Soft hand grip for the end of a rowing bar:
- The bar is 16 mm steel tube with a chamfered end. A ring groove, 0.4 mm deep with a 2.5 mm radius, lies 6 mm from that end.
- One hand pulls across the bar with 110 N, its fingers curled round one side.
- It must stay on under a 70 N pull along the bar.
- The user must be able to push it off from its inner end, without tools, to take the bar out. A collar 29 mm across on the neighbouring handle can do the pushing.
- It may cover up to the last 120 mm of the bar.
- Sweaty hands, indoors.
- 100,000 a year.

Holding on yet coming off by hand suits a rubber fit better than glue or a screw. The grip is TPE of 60 Shore A, with a 15 mm seat stretched over the bar's last 70 mm. A pull on the sleeve draws it tighter, while a push at its mouth loosens it. A bead in the seat drops into the bar's groove. Both forces need testing on samples.

Ahead of the seat the bore opens to 16.2 mm and then 16.6 mm at the mouth, so the grip starts easily and only part of its length has to be forced on.

It is 104 mm long and 23 mm thick. Four ridges, 2.5 mm high and 24 mm apart, stand on the finger side only; the palm side stays smooth. It is moulded on a long core, and the soft bead strips off it. A 4 mm vent through the closed end lets air out as the bar goes in.

The part in FreeCAD (millimetres):

```python
"""Bar grip."""

import FreeCAD as App
import Part
from FreeCAD import Vector
from math import cos, pi

SKIN = 3
TUBE_D = 16
SEAT_D, SEAT_L, LEAD_IN = TUBE_D - 1, 70, 3  # a grip is stretched onto the bar, and pushed off with the handle's collar
RING_X, RING_R, RING_H = 6, 2.5, 0.4  # its bead catches in a groove there
GRIP_L = 104
GRIP_D = 23
RIDGE_X, RIDGE_PITCH, RIDGE_H = 28, 24, 2.5
VENT_D, SLEEVE_D, MOUTH_D = 4, TUBE_D + 0.2, TUBE_D + 0.6

seat_x = GRIP_L - SKIN - SEAT_L
seat_end = GRIP_L - SKIN
ring_x = seat_end - RING_X

X = Vector(1, 0, 0)

# Four ridges with finger hollows between them
sections = []
upright = App.Rotation(Vector(1, 1, 1), 120)  # turns XY into YZ
for x in range(0, GRIP_L + 1, RIDGE_PITCH // 6):
    rise = RIDGE_H * cos(pi * (x - RIDGE_X) / RIDGE_PITCH) ** 4 if x > RIDGE_X - RIDGE_PITCH / 2 else 0
    section = Part.Wire(Part.Ellipse(Vector(0, 0, 0), (GRIP_D + rise) / 2, GRIP_D / 2).toShape())
    section.Placement = App.Placement(Vector(x, -rise / 2, 0), upright)
    sections.append(section)
grip = Part.makeLoft(sections, True, False, False, 8)
end_edges = [e for e in grip.Edges if e.BoundBox.XMin > GRIP_L - 1]
grip = grip.makeFillet(1.5, end_edges)

# Beaded seat for the tube, vented through the end
seat = Part.makeCylinder(SEAT_D / 2, seat_end, Vector(0, 0, 0), X)
bead = Part.makeTorus(SEAT_D / 2 - RING_H + RING_R, RING_R, Vector(ring_x, 0, 0), X)
vent = Part.makeCylinder(VENT_D / 2, GRIP_L, Vector(seat_end, 0, 0), X)
seat = seat.cut(bead).fuse(vent)

# Ahead of the seat the drafted sleeve slips over the tube, and the rowing hand squeezes it tight
sleeve = Part.makeCone(MOUTH_D / 2, SLEEVE_D / 2, seat_x - LEAD_IN, Vector(0, 0, 0), X)
lead_in = Part.makeCone(SLEEVE_D / 2, SEAT_D / 2, LEAD_IN, Vector(seat_x - LEAD_IN, 0, 0), X)
sleeve = sleeve.fuse(lead_in)

result = grip.cut(seat).cut(sleeve)
Part.show(result)
```
